- Upper shell of a 190 mm battery toy car. It carries driver, steering wheel, pods and a lit red nose lens, and lifts off without wires.
- Datum: nose x = 0, centre line y = 0, floor z = 0.
- Chassis: edge at z = 9; four screw towers have their seats at z = 27, at x = 65, y = ±25.5 and x = 174, y = ±22.
- Steering column: 9 mm, at x = 69.5. Its flange is at z = 47.7, the wheel's hub at 56.9. Two lugs on the flange, 2.4 mm wide, 3 high and reaching 6.5 mm out, must stop at ±21.5 degrees under 0.34 N m.
- Driver: sits at x = 123.4, z = 42.9, on two 5 x 6 mm pegs at y = ±9. Two 7 mm wide hooks, 9.1 mm fore and aft, catch 3 mm down.
- Pods: at y = ±29.5, z = 38, each with a screw at x = 167, a 2.6 mm peg at x = 177 and a 5 mm lamp from below at x = 167, y = ±23.6.
- Rear wheels: 30 mm, at x = 158, y = ±29.6 to ±37.6; their 2 mm axle lies in slots open above.
- Nose lens: lies under the shell, its four panes in the windows with 0.15 mm play. Its two 2.5 mm holes for stakes are at x = 47.5, y = ±23.3, and end below at z = 37.5.
- 200,000 a year.

One ABS moulding, open below, with 1.5 mm walls. Everything inside points down, so a plain core can form it.

- Four 5 mm bosses reach down to the chassis towers and take the screws out of sight.
- A 12.6 mm boss hangs round the steering column and ends 0.25 mm above its flange. Pockets in its end let the lugs sweep 21.5 degrees each way. The twist puts 340 / (2 x 5.5) = 31 N on each lug, which the boss takes beside the bearing.
- The seat has two tapered sockets and two slots. The walls round the slots end 3 mm down, and the hooks catch under them.
- Ribs at y = ±23.6 end at axle height in half-round notches. They close the axle's slots as the shell goes on, without a fastener.
- Two 2.4 mm stakes pass through the nose lens and are headed to 4 mm by heat. The lens shows through four windows.

The core shuts off in windows and wheel arches, so no side core is needed.

The part in CadQuery (millimetres):

```python
"""Body."""

import math
import cadquery as cq

WALL, THIN = 1.5, 1.3
DRAFT = 0.7
LEAN = 0.03
LEAD_IN = 0.3
PILOT_D = 1.8
CLEAR_D = 2.6
BOSS_D = 5
LAMP_D = 5
RUN_D = 2.2
HULL_BASE, RIM_Z, BEAD, BEAD_H = 6, 9, 0.6, 1.8
HULL = [
    (0.3, 0, 3, 8, 2.2, 1, 7, 2),
    (1.4, 0, 6, 14, 2.4, 3, 10, 2),
    (4, 0, 10.4, 21.5, 2.6, 5, 14, 2),
    (9, 0, 16.2, 28.5, 2.8, 8, 18, 2),
    (17, 0, 23, 35.5, 3, 11, 23, 2.5),
    (27, 0, 29.8, 41.5, 3.1, 13, 28, 3),
    (37, 0, 34.3, 45.8, 3.1, 15, 32, 3),
    (47, 0, 35.7, 48.6, 3.1, 16, 35, 3),
    (57, 0, 34.9, 50, 3.1, 16, 39, 3.5),
    (68, 0, 32.8, 49.5, 3.2, 16.5, 44, 4),
    (75.5, 0, 31.6, 47.5, 3.6, 17, 47, 5),
    (79.8, 0, 30.8, 40, 4.2, 17.2, 47.5, 5.5),
    (81.7, 0, 30.4, 27.5, 5.5, 17.2, 47.3, 5.5),
    (86, 0, 29.9, 24.6, 7, 17.2, 46.6, 5.5),
    (96, 0, 29.6, 24.6, 7, 17.2, 44.4, 5.5),
    (107, 0, 29.8, 24.6, 7, 17.2, 42.4, 5.5),
    (113, 0, 30.6, 25.1, 6.5, 17.3, 42, 5.5),
    (120, 0, 33.3, 29, 5, 17.6, 42, 5),
    (128, 0, 36.6, 33, 5, 18, 42, 5),
    (138, 0, 37.6, 35.5, 6, 18, 41.5, 4),
    (150, 0, 39, 36.5, 6.5, 16, 36, 3),
    (165, 0, 40.3, 36.7, 7, 14, 28, 3),
    (175, 0, 39.5, 36, 6.5, 12, 25, 3),
    (181, 0, 36.3, 33.5, 5.5, 11, 22, 3),
    (184.2, 0, 31.3, 25.5, 4.5, 10, 17, 3),
    (186, 0, 24, 8, 4, 8, 7, 3),
]
CENTRE_POD = [(134, 0, 12, 36, 2.6), (142, 0, 16.5, 44, 2.8), (152, 0, 18.5, 46.5, 3), (166, 0, 18.8, 46, 3), (177, 0, 18, 43.5, 3.2), (182, 0, 17, 40, 3.6), (184.5, 0, 16, 32, 4), (186, 0, 15, 20, 4), (187, 0, 14, 8, 4)]
CENTRE_RIB_Y, POCKET_DEPTH = 9.3, 0.5
CENTRE_POCKET = [(156, 9.2), (159, 4.4), (172.5, 4.4), (175.5, 9.2)]  # sunk beside each rib
COWL_R, COWL_TOP = 11.8, 56.8
BED_Z, BED_Y, BED_X, BED_SIZE = 38, 27.3, 159.2, (44.4, 19)
ARCH_R = 16.5
OUTER_WINDOW = [[(11.8, 0), (12.2, 6.5), (13.5, 12.7)], [(13.5, 12.7), (19, 17.6), (26, 22.9), (34, 26.4), (41.7, 27.8)], [(41.7, 27.8), (42.4, 22.5)], [(42.4, 22.5), (36.3, 19.1), (31.4, 14), (27.7, 7.5), (26.4, 0)]]
INNER_WINDOW = [[(30, 0), (31.4, 6.3), (35.5, 12), (42, 16), (50, 18.1), (61, 18.5)], [(61, 18.5), (58.6, 11), (56.9, 5), (56.5, 0)]]
SIDE_WINDOW = [(20.7, 20.8, 22.1), (25.2, 24.1, 25.7), (31.2, 27.5, 29.5), (37.7, 29.8, 32.3)]  # x, inner and outer y
LIP = 0.5  # land on the side windows' lips
STAKE_AT, STAKE_Z, STAKE_D, STAKE_HEAD = (47.5, 23.3), 37.5, 2.4, (4, 0.9)
POD_Y = 29.5
POD_SCREW_X, POD_PEG_X, POD_PEG_D = 167, 177, 2.6
POD_LAMP = (POD_SCREW_X, 23.6)
BED_HOLES = [((POD_SCREW_X, POD_Y), CLEAR_D), ((POD_PEG_X, POD_Y), POD_PEG_D + 0.2), (POD_LAMP, LAMP_D + 1.6)]
COLUMN_X = 69.5
COLUMN_D = 9
FLANGE_Z = 46.4
BEARING_D, BEARING_Z = 12.6, FLANGE_Z + THIN + 0.25  # the cowl's boss reaches down to the flange
STOP_ANGLE, STOP_LUG = 21.5, (2.4, 3)  # two lugs on the flange end the wheel's turn: width, height
WAIST_X = 123.4
SEAT_Z = 42.9
SEAT_PEG_Y, SEAT_PEG_D, SEAT_PEG_L = 9, 5, 6
SEAT_DRAFT, CATCH_Z = 2, 39.9  # the pegs rock out freely once the hooks let go
HOOK_X = 9.1
HOOK_W = 7
HOOK_SLOT = (2.3, HOOK_W + 0.7)
HOOK_SLOTS = [(WAIST_X + side * (HOOK_X + 0.15 - HOOK_SLOT[0] / 2), 0) for side in (1, -1)]
BODY_SCREWS, TOWER_TOP = [(x, s * y) for x, y in ((65, 25.5), (174, 22)) for s in (1, -1)], 27
REAR_X = 158
REAR_R = 15
REAR_Y = 29.6
KEEPER_Y = 23.6


def post(d, root, tip, draft=DRAFT):
    """A drafted boss from the height of its root to that of its tip, where it is d across."""
    high = abs(tip - root)
    if draft:
        boss = cq.Solid.makeCone(d / 2 + high * math.tan(math.radians(draft)), d / 2, high)
    else:
        boss = cq.Solid.makeCylinder(d / 2, high)
    return boss.moved(cq.Location((0, 0, root), (1, 0, 0), 0 if tip > root else 180))


def rib(length, width, root, tip, draft=DRAFT):
    """A drafted block from the height of its root to that of its tip, where it is length by width."""
    high = abs(tip - root)
    more = high * math.tan(math.radians(draft))
    wedge = cq.Solid.makeWedge(length + 2 * more, high, width + 2 * more, more, more, length + more, width + more)
    upright = cq.Location((0, 0, root), (1, 0, 0), math.copysign(90, tip - root)) * cq.Location((-length / 2 - more, 0, -width / 2 - more))
    return wedge.moved(upright)


def turned(*corners):
    """A body of revolution about z, from the (radius, z) corners of its section."""
    return cq.Workplane("XZ").polyline(corners).close().revolve(360, (0, 0, 0), (0, 1, 0)).val()


def placed(points, solid):
    """Copies of a solid, one at each point."""
    return cq.Workplane().pushPoints(points).eachpoint(lambda at: solid.moved(at))


def both(x, y):
    return [(x, y), (x, -y)]


def mirrored(half):
    """The corners of an outline, from its half on the +y side."""
    return half + [(x, -y) for x, y in reversed(half) if y]


def eased(rows, count):
    """Rows at even steps, on curves that pass through the given ones and never overshoot them."""
    steps = [math.hypot(b[0] - a[0], max(abs(b[i] - a[i]) for i in (1, 2, 3))) for a, b in zip(rows, rows[1:])]
    rates = [[(v - u) / h for u, v in zip(a, b)] for a, b, h in zip(rows, rows[1:], steps)]
    slopes = [rates[0], *([2 * p * q / (p + q) if p * q > 0 else 0 for p, q in zip(a, b)] for a, b in zip(rates, rates[1:])), rates[-1]]
    out = []
    for i in range(count):
        s, k = i * sum(steps) / (count - 1), 0
        while k < len(steps) - 1 and s > steps[k]:
            s, k = s - steps[k], k + 1
        t, h = s / steps[k], steps[k]
        out.append([(1 + 2 * t) * (1 - t) ** 2 * a + t * (1 - t) ** 2 * h * p + t * t * (3 - 2 * t) * b + t * t * (t - 1) * h * q for a, b, p, q in zip(rows[k], rows[k + 1], slopes[k], slopes[k + 1])])
    return out


def arch_section(row, base, count):
    """Points over one section: a single arch, or a wide and a narrow one blended together."""
    x, y, *rest = row
    arches = [rest[i : i + 3] for i in range(0, len(rest), 3)]
    wide, high, blend = arches[0][0], max(top for _, top, _ in arches) - base, 14
    points = []
    for k in range(count):
        dy, dz = wide * math.cos(math.pi * k / (count - 1)), high * abs(math.sin(math.pi * k / (count - 1)))
        r = sum(((abs(dy) / w) ** n + (dz / (top - base)) ** n) ** (-blend / n) for w, top, n in arches) ** (1 / blend)
        points.append(cq.Vector(x, y + r * dy * (1 - LEAN * r * dz / wide), base + r * dz))
    return points


def arch(rows, base, wall=0.0, sections=16, points=17):
    """A smooth solid along x that stands on z = base and draws along z; with wall, the skin that far inside it."""
    net = [arch_section(row, base, points) for row in eased(rows, sections)]
    wires = []
    for i, line in enumerate(net):
        before, after = net[max(i - 1, 0)], net[min(i + 1, sections - 1)]
        line = [p + (after[k] - before[k]).cross(line[min(k + 1, points - 1)] - line[max(k - 1, 0)]).normalized() * wall for k, p in enumerate(line)]
        line = [cq.Vector(line[points // 2].x if i in (0, sections - 1) else p.x, p.y, base if k in (0, points - 1) else p.z) for k, p in enumerate(line)]
        wires.append(cq.Wire.assembleEdges([cq.Edge.makeSpline(line, parameters=list(range(points))), cq.Edge.makeLine(line[-1], line[0])]))
    return cq.Solid.makeLoft(wires)


def hull(wall=0.0):
    return arch(HULL, HULL_BASE, wall, 56, 53)


def nose(wall=0.0):
    return arch(HULL[:11], HULL_BASE, wall, 22, 25)


def centre_pod(wall=0.0):
    return arch(CENTRE_POD, HULL_BASE - 0.5, wall, 26, 21)


def rim(inset):
    """The body's outline at its rim, drawn in by inset."""
    rise = RIM_Z - HULL_BASE
    side = [(x, (w - LEAN * rise) * (1 - (rise / (top - HULL_BASE)) ** n) ** (1 / n)) for x, _, w, top, n, *_ in eased(HULL, 900) if top > RIM_Z]
    edge = [cq.Vector(x, y, RIM_Z) for x, y in mirrored(side)]
    run = [0]
    for a, b in zip(edge, edge[1:] + edge[:1]):
        run.append(run[-1] + (b - a).Length)
    spots = []
    for k in range(72):
        s = run[-1] * k / 72
        i = max(j for j, r in enumerate(run) if r <= s)
        spots.append(edge[i] + (edge[(i + 1) % len(edge)] - edge[i]).normalized() * (s - run[i]))
    along = [(b - a).normalized() for a, b in zip(spots[-1:] + spots[:-1], spots[1:] + spots[:1])]
    inward = [cq.Vector(way.y, -way.x, 0) for way in along]
    outline = cq.Edge.makeSpline([p + way * inset for p, way in zip(spots, inward)], periodic=True, parameters=list(range(73)))
    return cq.Wire.assembleEdges([outline.trim(outline.paramAt(k / 12), outline.paramAt((k + 1) / 12)) for k in range(12)])


def windows():
    """The cuts for the outer and the inner nose window."""
    cuts = cq.Workplane()
    for runs in (OUTER_WINDOW, INNER_WINDOW):
        other = [[(x, -y) for x, y in reversed(line)] for line in reversed(runs)]
        runs = [other[-1] + runs[0][1:], *runs[1:-1], runs[-1] + other[0][1:], *other[1:-1]]
        outline = cq.Workplane(origin=(0, 0, RIM_Z + 5)).moveTo(*runs[0][0])
        for run in runs:
            outline = outline.spline(run[1:], includeCurrent=True) if len(run) > 2 else outline.lineTo(*run[1])
        cuts = cuts.union(outline.wire().extrude(60 - RIM_Z - 5))
    return cuts


def side_windows():
    """The cuts for the two slits in the flanks."""

    def skin(solid, x, y):
        upright = cq.Edge.makeLine(cq.Vector(x, y, 0), cq.Vector(x, y, 60))
        return max(v.Z for v in upright.intersect(solid).Vertices())

    outside, inside = nose(), nose(WALL)
    foot, top, sill, wires = RIM_Z + 4, 42, 2, []
    for k, (x, inner, outer) in enumerate(SIDE_WINDOW):
        low, high = skin(outside, x, outer + LIP), skin(inside, x, inner - LIP)
        corners = [(inner - 1.6, foot), (outer + (low - foot) * 0.012, foot), (outer, low), (outer + sill, low), (outer + sill - 0.2, top), (inner + 0.15, top), (inner, high), (inner - 1.5, high)]
        way = (k == 0) - (k == len(SIDE_WINDOW) - 1)
        wires.append(cq.Wire.makePolygon([cq.Vector(x + way * (z - low) * 0.012, y, z) for y, z in corners], close=True))
    return cq.Workplane(obj=cq.Solid.makeLoft(wires)).mirror("XZ", union=True)


def wheel_arches():
    """The openings over the rear wheels."""
    x, z = ARCH_R * math.cos(math.radians(4)), REAR_R + ARCH_R * math.sin(math.radians(4))
    return (
        cq.Workplane("XZ", origin=(REAR_X, REAR_Y + 2, 0))
        .moveTo(x, z)
        .threePointArc((0, REAR_R + ARCH_R), (-x, z))
        .lineTo(-ARCH_R - 1.1, 0)
        .lineTo(ARCH_R + 1.1, 0)
        .close()
        .extrude(-40)
        .mirror("XZ", union=True)
    )


def mounds(wall):
    """The steering cowl and the two pod beds, or with wall their insides."""
    cowl = (
        cq.Workplane("XZ", origin=(COLUMN_X, 0, 0))
        .moveTo(COWL_R - wall, 43.5 - wall)
        .spline([(COWL_R - 1.3 - wall, 52.5 - wall / 2), (5.2, COWL_TOP - wall)], tangents=[(-0.06, 1), (-1, 0.08)], includeCurrent=True)
        .lineTo(0, COWL_TOP - wall)
        .lineTo(0, 43.5 - wall)
        .close()
        .revolve(360, (0, 0, 0), (0, 1, 0))
    )
    length, width = BED_SIZE[0] - 2 * wall, BED_SIZE[1] - 2 * wall
    more = 2 * 15 * math.tan(math.radians(1.5))
    beds = (
        cq.Workplane(origin=(BED_X, BED_Y, BED_Z - wall))
        .slot2D(length, width)
        .workplane(offset=-15)
        .slot2D(length + more, width + more)
        .loft()
        .mirror("XZ", union=True)
    )
    return cowl.union(beds)


def body_blank():
    """The blue shell as it is moulded, but for the tips of the two stakes."""
    room = (
        cq.Workplane(obj=hull(WALL))
        .union(centre_pod(WALL))
        .union(mounds(WALL))
        .cut(placed(BODY_SCREWS, post(BOSS_D, 50, TOWER_TOP)))
        .cut(placed(both(*STAKE_AT), post(STAKE_D, 50, STAKE_Z, 0)))
        # bearing of the column
        .cut(placed([(COLUMN_X, 0)], post(BEARING_D, COWL_TOP, BEARING_Z)))
        # sockets for the figure
        .cut(placed(both(WAIST_X, SEAT_PEG_Y), post(SEAT_PEG_D + 2.6, SEAT_Z, SEAT_Z - SEAT_PEG_L - 1.7)))
        .cut(placed(HOOK_SLOTS, rib(HOOK_SLOT[0] + 2.4, HOOK_SLOT[1] + 2.4, SEAT_Z, CATCH_Z)))
        # ribs that close the axle's slots
        .cut(placed(both(REAR_X, KEEPER_Y), rib(6, 1.2, BED_Z, REAR_R, 0.5)))
        .cut(placed(both(REAR_X, KEEPER_Y), rib(1.1, 4, BED_Z, REAR_R + 3, 0.5)))
    )
    ribs = cq.Workplane(obj=centre_pod(-1.1)).intersect(placed(both(163.5, CENTRE_RIB_Y), rib(39, 1.1, 25, 50)))
    pockets = (
        cq.Workplane(origin=(0, 0, 40))
        .polyline(CENTRE_POCKET)
        .close()
        .extrude(10)
        .mirror("XZ", union=True)
        .cut(cq.Workplane(obj=centre_pod(POCKET_DEPTH)))
    )
    below = cq.Workplane(origin=(95, 0, RIM_Z + BEAD_H / 2 - 20)).box(240, 120, 20, centered=(True, True, False))
    return (
        cq.Workplane(obj=hull())
        .union(centre_pod())
        .union(mounds(0))
        .cut(pockets)
        .union(ribs)
        .cut(below)
        .union(cq.Solid.extrudeLinear(rim(-BEAD), [], cq.Vector(0, 0, BEAD_H)))
        .union(placed(both(WAIST_X, SEAT_PEG_Y), post(SEAT_PEG_D + 2.6, SEAT_Z - 3, SEAT_Z)))
        .cut(room)
        .cut(windows())
        .cut(side_windows())
        .cut(wheel_arches())
        .cut(body_holes())
    )


def body_holes():
    holes = cq.Workplane()
    for at in BODY_SCREWS:
        end = BED_Z - WALL + (2 if at[0] < WAIST_X else -0.1)
        pilot = turned((0, TOWER_TOP - 1), (PILOT_D / 2 + 1.3, TOWER_TOP - 1), (PILOT_D / 2, TOWER_TOP + LEAD_IN), (PILOT_D / 2 - 0.11, end), (0, end))
        holes = holes.union(placed([at], pilot))
    bearing = turned((0, BEARING_Z - 0.1), (COLUMN_D / 2 + 0.7, BEARING_Z - 0.1), (COLUMN_D / 2 + 0.3, BEARING_Z + LEAD_IN), (COLUMN_D / 2 + 0.2, COWL_TOP + 1), (0, COWL_TOP + 1))
    holes = holes.union(placed([(COLUMN_X, 0)], bearing))
    for angle in (-STOP_ANGLE, 0, STOP_ANGLE):  # the room that the column's lugs sweep
        sweep = rib(STOP_LUG[0] + (not angle), BEARING_D + 2, BEARING_Z - 0.1, BEARING_Z + STOP_LUG[1] + 0.1)
        holes = holes.union(sweep.moved(cq.Location((COLUMN_X, 0, 0), (0, 0, 1), angle)))
    socket = turned((0, SEAT_Z + 0.1), (SEAT_PEG_D / 2 + 0.5, SEAT_Z + 0.1), (SEAT_PEG_D / 2 + 0.1, SEAT_Z - LEAD_IN), (SEAT_PEG_D / 2 + 0.1 - SEAT_PEG_L * math.tan(math.radians(SEAT_DRAFT)), SEAT_Z - SEAT_PEG_L - 0.4), (0, SEAT_Z - SEAT_PEG_L - 0.4))
    holes = holes.union(placed(both(WAIST_X, SEAT_PEG_Y), socket))
    holes = holes.union(placed(HOOK_SLOTS, rib(*HOOK_SLOT, CATCH_Z - 1, SEAT_Z + 1, 0)))
    for at, d in BED_HOLES:
        holes = holes.union(placed(both(*at), post(d, BED_Z - WALL - 0.1, BED_Z + 1, 0)))
    axle = cq.Workplane("XZ").moveTo(REAR_X, REAR_R - 0.05).slot2D(0.6 + RUN_D + 0.1, RUN_D + 0.1).extrude(KEEPER_Y + 2, both=True)
    return holes.union(axle)


staked = True  # as assembled; False gives the shell as moulded, with plain stakes that stand 2.5 mm out of the lens

d, high = STAKE_HEAD
if staked:
    tip = post(d, STAKE_Z, STAKE_Z - high, 0)
else:
    tip = post(STAKE_D, STAKE_Z, STAKE_Z - high * (d / STAKE_D) ** 2, 0)

result = body_blank().union(placed(both(*STAKE_AT), tip))
```
